The spray tank of a drone empties through a threaded neck at its lowest point. This part closes the neck and carries the shut-off valve below it.

Depths are from the tank's underside, downward. The neck has an external M36 x 2 thread, a 22 mm bore, and ends at 17. A 2 mm rubber gasket, 35 mm across, goes on its end and is squeezed to 1.6 mm. The valve is a push-fit type for 12 mm tube. Its mouth is at 44, it takes in 14 mm, and its centre is at 70. The lever that turns it is underneath and reaches down to 86. The flow passage should be 8 mm, like the hose's.

Someone turning the valve may push it sideways with 20 N. Pesticide stands in it for hours, at next to no pressure. It is unscrewed by hand for cleaning. 200 a year.

Cap and outlet are one piece, so there is no joint between them to leak. Polypropylene stands up to pesticides. At 200 a year it is turned from rod and its flutes are milled, without a mould.

The skirt is 44 mm across and threads over the neck. Its gasket seat lies at 18.6 mm, which gives the 1.6 mm squeeze, with 3 mm of material behind it. A smooth skirt would give a wet glove nothing to hold, so twelve flutes run along it, 1.5 mm deep. They leave 2.5 mm of wall outside the thread, and 2.2 mm at the relief between thread and seat.

From there a stem runs down with an 8 mm bore. Only the tip has to be 12 mm for the valve. Above it I keep the stem at 20 mm, with a 3 mm flare where it meets the cap, and a cone that steps down to the tip at a depth of 40 mm. The 12 mm tip is 18 mm long, of which 14 mm goes into the valve. With 20 N at the lower edge of the valve's lever, the tip's root sees 20 N x 46 mm, or about 7 MPa. Polypropylene yields at about 30 MPa.

The part in CadQuery (millimetres):

```python
"""Drain cap, drawn upside down: Z is the depth below the tank's underside."""

from math import cos, radians, tan
import cadquery as cq

LEAD_IN = 0.5
SPLAY = 15
RAIL_D = 16
RAIL_WALL = 1.2
RAIL_UP = 241
FOOT_D = 40
SKID_Z = FOOT_D / 2
RAIL_Z = SKID_Z + RAIL_UP * cos(radians(SPLAY))
CROSS_Y = 52
CROSS_Z = RAIL_Z - 2 * RAIL_WALL
KEEL_W = 76
DEADRISE = 15
KEEL_Z = CROSS_Z + RAIL_D / 2 / cos(radians(DEADRISE)) - (CROSS_Y - KEEL_W / 2) * tan(radians(DEADRISE))
SUMP_DEPTH = 22
DRAIN_D = 36
DRAIN_PITCH = 2
DRAIN_H = 17
DRAIN_CAP_D, DRAIN_CAP_FROM = 44, 8.5
FLUTES, FLUTE_D, FLUTE_DEPTH = 12, 12, 1.5  # grip for a wet glove
STEM_D, STEM_FLARE, STEM_TIP = 20, 3, 18  # the drain cap's outlet
CAP_T = 3
GASKET_SET = 1.6
SUCTION_D = 12
SUCTION_BORE = 8
PUSH_IN = 14
ELBOW_Z = 163
FITTING_L = 26
STEM_L = KEEL_Z - SUMP_DEPTH - ELBOW_Z - FITTING_L + PUSH_IN


def cap_profile(outside, start, thread, pitch, height):
    """A screw cap, from its gasket seat round to its top edge."""
    seat, relief = height + GASKET_SET, height + GASKET_SET - 1.5 * pitch
    return [(thread / 2 + 0.3, seat), (thread / 2 + 0.3, relief), (thread / 2, relief), (thread / 2, start), (outside / 2, start), (outside / 2, seat + CAP_T - 1), (outside / 2 - 1, seat + CAP_T)]


def stem_profile():
    """From the top of the drain cap: a stout stem, then the tip that the push-fit valve grips."""
    top, stem, tip, step = DRAIN_H + GASKET_SET + CAP_T, STEM_D / 2, SUCTION_D / 2, STEM_L - STEM_TIP
    return [(stem + STEM_FLARE, top), (stem, top + STEM_FLARE), (stem, step - stem + tip), (tip, step), (tip, STEM_L - LEAD_IN), (tip - LEAD_IN, STEM_L)]


cap = (
    cq.Workplane("XZ")
    .polyline([
        (SUCTION_BORE / 2, DRAIN_H + GASKET_SET),
        *cap_profile(DRAIN_CAP_D, DRAIN_CAP_FROM, DRAIN_D, DRAIN_PITCH, DRAIN_H),
        *stem_profile(),
        (SUCTION_BORE / 2, STEM_L),
    ])
    .close()
    .revolve(360, (0, 0, 0), (0, 1, 0))
)
flutes = (
    cq.Workplane("XY")
    .polarArray((DRAIN_CAP_D + FLUTE_D) / 2 - FLUTE_DEPTH, 0, 360, FLUTES)  # they pass well outside the stem
    .circle(FLUTE_D / 2)
    .extrude(STEM_L)
)

result = cap.cut(flutes)
```
